Design the housing of a pipette's plunger drive, 100 a year. Datum: motor axis, z from the motor's face, y rearward.

- Motor plate on top, at z = -7.9, 34 x 44 (y = -18 to 26): 3 mm dowels x = ±14, y = 0; M3 x = ±6, y = 20. A 10 mm nut passes through.
- Inside: a 7 x 58 guide rail faces forward at y = 18, four M2 at 15 pitch about z = -52.5. Its carriage sweeps x ±8.5, y from -16, z -80.3 to -13, and must stop at -13. Home switch: M3 x = ±9.5, z = -20; its lead, with a plug 9 mm across the corners, goes out through the left wall to the driver board.
- Head below z = -94: 4 mm rod at y = -9; dowels (5, -14.5), (0, 10).
- Right, x = 17: carrying bracket, M3 y = -14, z = -65, -43, 4 mm dowel y = -8, z = -54; latch, M3 y = -11, 7, z = -87.
- Left, x = -17: driver board, M2.5 on 29 x 57 about y = 4, z = -50; case, M3 (y 21, z -12.5), (4, -87).
- Screwed covers front and rear.

Loads: 120 N upward from the head; 140 N between motor and rod.

Rail, rod, motor and head must stay in line, so I cut them all into one block of aluminium 6061, 34 x 44 x 86 mm. Two bolted halves would add a joint to that line.

The mechanism goes in through the front, into a pocket 25 x 69 mm and 36 mm deep. Its corner radius of 4 mm allows an 8 mm cutter. The pocket's roof at z = -13 is the carriage's upper stop; below, 1.7 mm stays free.

The rear wall is 8 mm thick, for the rail's threads and two 3 mm pins that align it. The side walls are 4.5 mm. The head's 120 N acts 17 mm from the bracket's face: 2,040 N·mm over screws 22 mm apart is 93 N a screw, in 4 mm of M3 thread, which is what a 10 mm screw leaves beyond the 6 mm bracket. The floor is 12 mm deep and takes the latch, the case's lower screw and the head's dowels in solid metal.

The part in build123d (millimetres):

```python
"""Pipette body."""

from dataclasses import dataclass
from functools import cache
from build123d import *

UP, DOWN, RIGHT, LEFT, REAR, FRONT = (Vector(v) for v in ((0, 0, 1), (0, 0, -1), (1, 0, 0), (-1, 0, 0), (0, 1, 0), (0, -1, 0)))
CUT = Mode.SUBTRACT
T8 = 7.94
T10 = 9.53
PITCH = {2: 0.4, 2.5: 0.45, 3: 0.5, 4: 0.7, 5: 0.8, 6: 1, 8: 1.25}
CLEAR = {2: 2.4, 2.5: 2.9, 3: 3.4, 4: 4.5, 5: 5.5, 6: 6.6, 8: 9}
PRESS = 0.02
LEAD_IN = 0.3
DATUM_D = 3  # pins that rails and blocks are pushed against before their screws are tightened
POINT = 0.3  # a drill's point, in diameters
HOLES = []  # the holes cut so far, from which the shop's programs take their cycles


@dataclass
class Screws:
    """A pattern of like screws. at: on the outer face of the clamped piece, which looks toward way; grip: from there to the thread; sink: counterbore depth."""

    kind: str
    m: float
    length: float
    way: Vector
    at: list
    grip: float
    sink: float = 0

    def below(self, depth):
        return [Vector(p) - self.way * depth for p in self.at]

    @property
    def name(self):
        return f"{self.kind} screw M{self.m:g}x{self.length:g}"


def grid(xs, ys, zs):
    return [(x, y, z) for x in xs for y in ys for z in zs]


def both(half, middle=0):
    return (middle - half, middle + half)


def row(count, pitch, middle=0):
    return [middle + (k - (count - 1) / 2) * pitch for k in range(count)]


Y_RANGE = (-203, 33)
Z_RANGE = (-83, 19)
PLUNGER_RANGE = (-14, 19)
P, HALF = 45, 22.5  # 45 mm profile with 10 mm slots
FOOT_H = 8
DECK_Z = FOOT_H + P
POST_L = 337
BEAM_Z = DECK_Z + POST_L + HALF
BAR_T = 11.112
BAR_TOP = BEAM_Z + HALF + BAR_T
NEST_Y = (-290.4, -138)
MGW15 = dict(w=42, h=9.5, pitch=40, rows=both(11.5), sink=4.5, bore=8, block=(60, 73.8), top=16, under=3.4, holes=(35, 45), m=4, deep=4.2, ends=7)
MGN7 = dict(w=7, h=4.8, pitch=15, rows=[0], sink=2.3, bore=4.2, block=(17, 22.5), top=8, under=1.5, holes=(8, 12), m=2, deep=2, ends=4.5)
BELT_DROP = 10.5
B625 = (5, 16, 5, 8.5)
SENSOR_HOLES = both(9.5)
SENSOR_TAB = 2.5
LEAD_HOLE_D = 9.5
BUMPER_H = 3
DRIVER_HOLES = grid(both(28.5), both(14.5), [0])
CARRIAGE = Vector(-18, 0, BAR_TOP + MGW15["top"])
X_PLATE_UNDER = BEAM_Z + BELT_DROP - CARRIAGE.Z  # the belt runs level with the beam's slot
X_SENSOR = (-29.5, 46, X_PLATE_UNDER)
STOP_Z = 72
X_DRIVER, Y_DRIVER = (T10, 57, 61), (T10, 57, 102)
Z_UNIT = Vector(58.5, NEST_Y[1] + 21, 0)
Y_FLAG_Y = 4
BACK_Y = 26
BACK_REAR = BACK_Y + T8
SLIDE_Z = (-49, -6)
HOUSING_FRONT = -11
HOUSING_Z = SLIDE_Z[1] + Z_RANGE[1] + BUMPER_H
BEARING_Z = HOUSING_Z + 3
BEARING_TOP = BEARING_Z + 2 * B625[2]
HOUSING_TOP = BEARING_TOP - 0.3  # the bearings stand proud, so that the retainer clamps them at their least width
Z_DRIVER = (1, BACK_REAR, 112)
Y_SENSOR = (T10, Z_UNIT.Y + Y_FLAG_Y + Y_RANGE[1], STOP_Z)
Z_SENSOR = (0, HOUSING_FRONT, (HOUSING_Z + HOUSING_TOP) / 2)
ADAPTER_X = -66.5
ADAPTER_T = 6
HEAD_SCREWS = Screws("Cap", 3, 10, RIGHT, grid([ADAPTER_X + ADAPTER_T], [-26], (-42, -20)), ADAPTER_T)
HEAD_DOWEL = (ADAPTER_X, -20, -31)
BODY_X, BODY_Y, BODY_TOP, BODY_BOTTOM = 17, (-18, 26), -T8, -94
CARRIER_Z = (-48, -32)
ROD_Y = -9
ROD_D = 4
HEAD = Vector(ADAPTER_X - BODY_X, NEST_Y[1] - ROD_Y - Z_UNIT.Y, 23)
CAVITY_X, CAVITY_REAR, CAVITY_Z, CORNER_R = 12.5, 18, (-82, CARRIER_Z[1] + PLUNGER_RANGE[1]), 4
P_RAIL_Z = -52.5
P_RAIL_PINS = grid([(MGN7["w"] + DATUM_D) / 2], [BODY_Y[1]], both(15, P_RAIL_Z))
FRONT_T = 1.9
STRIP_T = 3.18
CASE_X = -39.5
LATCH_X = 28
P_SENSOR = (0, CAVITY_REAR, -20)
P_DRIVER = (-BODY_X, 4, -50)
P_LEAD_HOLE = (-BODY_X, 10.5, -19)
P_PLATE_SCREWS = Screws("Cap", 3, 10, UP, grid(both(6), [20], [0]), T8, 3.2)
P_PLATE_DOWELS = grid(both(14), [0], [BODY_TOP])
P_RAIL_SCREWS = Screws("Cap", 2, 6, FRONT, grid([0], [CAVITY_REAR - MGN7["h"]], row(4, MGN7["pitch"], P_RAIL_Z)), MGN7["h"], MGN7["sink"])
FRONT_SCREWS = [Screws("Button", 2.5, 5, FRONT, grid(both(14.3), [BODY_Y[0] - FRONT_T], [-13]), FRONT_T), Screws("Button", 2.5, 6, FRONT, [(0, BODY_Y[0] - STRIP_T, -90)], STRIP_T)]
REAR_SCREWS = Screws("Cap", 2.5, 6, REAR, grid(both(13), [BODY_Y[1] + FRONT_T], [-89.5]) + [(0, BODY_Y[1] + FRONT_T, -13)], FRONT_T)
LATCH_SCREWS = Screws("Cap", 3, 12, RIGHT, grid([LATCH_X], (-11, 7), [-87]), LATCH_X - BODY_X, 4)
CASE_SCREWS = Screws("Cap", 3, 10, LEFT, [(CASE_X, 21, -12.5), (CASE_X, 4, -87)], -BODY_X - CASE_X, 18)
ON_ROD = Vector(0, ROD_Y, 0)
NECK_DOWELS = [(5, -5.5, BODY_BOTTOM), (0, 19, BODY_BOTTOM)]


def facing(way, points, along=None):
    return [Location(Plane(Vector(p), x_dir=along, z_dir=way)) for p in points]


def outline(plane, *corners):
    """A sketch through corners (u, v), or (u, v, radius)."""
    with BuildSketch() as sketch:
        Polygon(*[c[:2] for c in corners], align=None)
        for u, v, radius in (c for c in corners if len(c) == 3):
            fillet(sketch.vertices().sort_by_distance((u, v, 0))[0], radius)
    return plane * sketch.sketch


def panel(plane, us, vs, radius=None):
    """A rectangle between two values on each axis."""
    return outline(plane, *[(us[i], vs[j], radius)[:3 if radius else 2] for i, j in ((0, 0), (1, 0), (1, 1), (0, 1))])


def upright(y):
    return Plane.XZ.offset(-y)


def block(xs, ys, zs, mode=Mode.ADD):
    with Locations((min(xs), min(ys), min(zs))):
        Box(*(max(v) - min(v) for v in (xs, ys, zs)), align=Align.MIN, mode=mode)


@cache
def turned(*steps):
    """A solid of revolution about z through (diameter, z)."""
    with BuildPart() as solid:
        revolve(outline(Plane.XZ, *[(d / 2, z) for d, z in steps]), Axis.Z)
    return solid.part


def place(shape, way, points, mode=Mode.ADD, along=None):
    with Locations(*facing(way, points, along)):
        add(shape, mode=mode)


def hole(way, points, steps, **cycle):
    """Holes through steps of (diameter, depth), in a face that looks toward way."""
    end = [(0, steps[-1][1])] if steps[-1][0] else []
    place(turned(*[(d, -depth) for d, depth in [(0, 0), *steps, *end]]), way, points, CUT)
    HOLES.extend(dict(at=Vector(p), way=way, **cycle) for p in points)


def drill(way, points, d, depth, blind=False):
    hole(way, points, [(d, 0), (d, depth)] + blind * [(0, depth + POINT * d)], d=d, depth=depth, blind=blind)


def ream(way, points, d, depth, blind=False):
    """For a pin, with a lead-in. A blind hole is drilled on past the reamer."""
    pilot, end = round(d - 0.14, 1), depth + 0.7 * blind
    hole(way, points, [(d + 2 * LEAD_IN, 0), (d, LEAD_IN), (d, depth)] + blind * [(pilot, depth), (pilot, end), (0, end + POINT * pilot)], d=pilot, depth=end, blind=blind, ream=(d, depth))


def tap(way, points, m, depth, blind=False):
    """A blind thread is tapped 1.5 pitches past depth and drilled 1.6 pitches past that."""
    core, thread = round(m - PITCH[m] + 0.001, 2 if m < 3 else 1), depth + 1.5 * PITCH[m] * blind
    end = thread + 1.6 * PITCH[m] * blind
    hole(way, points, [(m, 0), (m, thread)] + blind * [(core, thread), (core, end), (0, end + POINT * core)], d=core, depth=end, blind=blind, tap=(m, thread))


def threads(screws, through=None, shift=(0, 0, 0)):
    """The holes of a pattern in the piece that it screws into."""
    tap(screws.way, [p - Vector(shift) for p in screws.below(screws.grip)], screws.m, through or screws.length + screws.sink - screws.grip, not through)


def pattern(where, points):
    return [(where * Pos(p)).position for p in points]


def sensor_screws(where):
    return Screws("Button", 3, 6, Plane(where).z_dir, pattern(where, grid(SENSOR_HOLES, [0], [SENSOR_TAB])), SENSOR_TAB)


X_SENSOR_AT, Y_SENSOR_AT, Z_SENSOR_AT, P_SENSOR_AT = (facing(way, [at], along)[0] for way, at, along in ((DOWN, X_SENSOR, REAR), (RIGHT, Y_SENSOR, UP), (FRONT, Z_SENSOR, RIGHT), (FRONT, P_SENSOR, RIGHT)))
X_DRIVER_AT, Y_DRIVER_AT, Z_DRIVER_AT, P_DRIVER_AT = (facing(way, [at], along)[0] for way, at, along in ((RIGHT, X_DRIVER, FRONT), (RIGHT, Y_DRIVER, REAR), (REAR, Z_DRIVER, DOWN), (LEFT, P_DRIVER, DOWN)))

wall = BODY_X - CAVITY_X
with BuildPart() as part:
    block(both(BODY_X), BODY_Y, (BODY_BOTTOM, BODY_TOP))
    extrude(panel(upright(BODY_Y[0]), both(CAVITY_X), CAVITY_Z, CORNER_R), CAVITY_REAR - BODY_Y[0], dir=REAR, mode=CUT)
    drill(UP, [(0, 0, BODY_TOP)], 12, BODY_TOP - CAVITY_Z[1])
    ream(UP, P_PLATE_DOWELS, 3 - PRESS, 5, blind=True)
    drill(DOWN, [(0, ROD_Y, BODY_BOTTOM)], CLEAR[ROD_D], CAVITY_Z[0] - BODY_BOTTOM)
    ream(DOWN, [ON_ROD + p for p in NECK_DOWELS], 3 - PRESS, 6, blind=True)
    for screws in (P_PLATE_SCREWS, *FRONT_SCREWS, REAR_SCREWS, LATCH_SCREWS, CASE_SCREWS):
        threads(screws)
    for screws in (sensor_screws(P_SENSOR_AT), P_RAIL_SCREWS):
        threads(screws, through=BODY_Y[1] - CAVITY_REAR)
    ream(REAR, P_RAIL_PINS, DATUM_D - PRESS, BODY_Y[1] - CAVITY_REAR)
    threads(HEAD_SCREWS, through=wall, shift=HEAD)
    ream(RIGHT, [Vector(HEAD_DOWEL) - HEAD], 4 - PRESS, wall)
    for at in pattern(P_DRIVER_AT, DRIVER_HOLES):  # the front pair opens into the cavity; the blind ends of the rear pair nick its rear edge
        blind = at.Y > CAVITY_REAR
        tap(LEFT, [at], 2.5, wall if blind else wall + 0.5, blind=blind)
    drill(LEFT, [P_LEAD_HOLE], LEAD_HOLE_D, wall + 2)  # for the home switch's lead

result = part.part
```
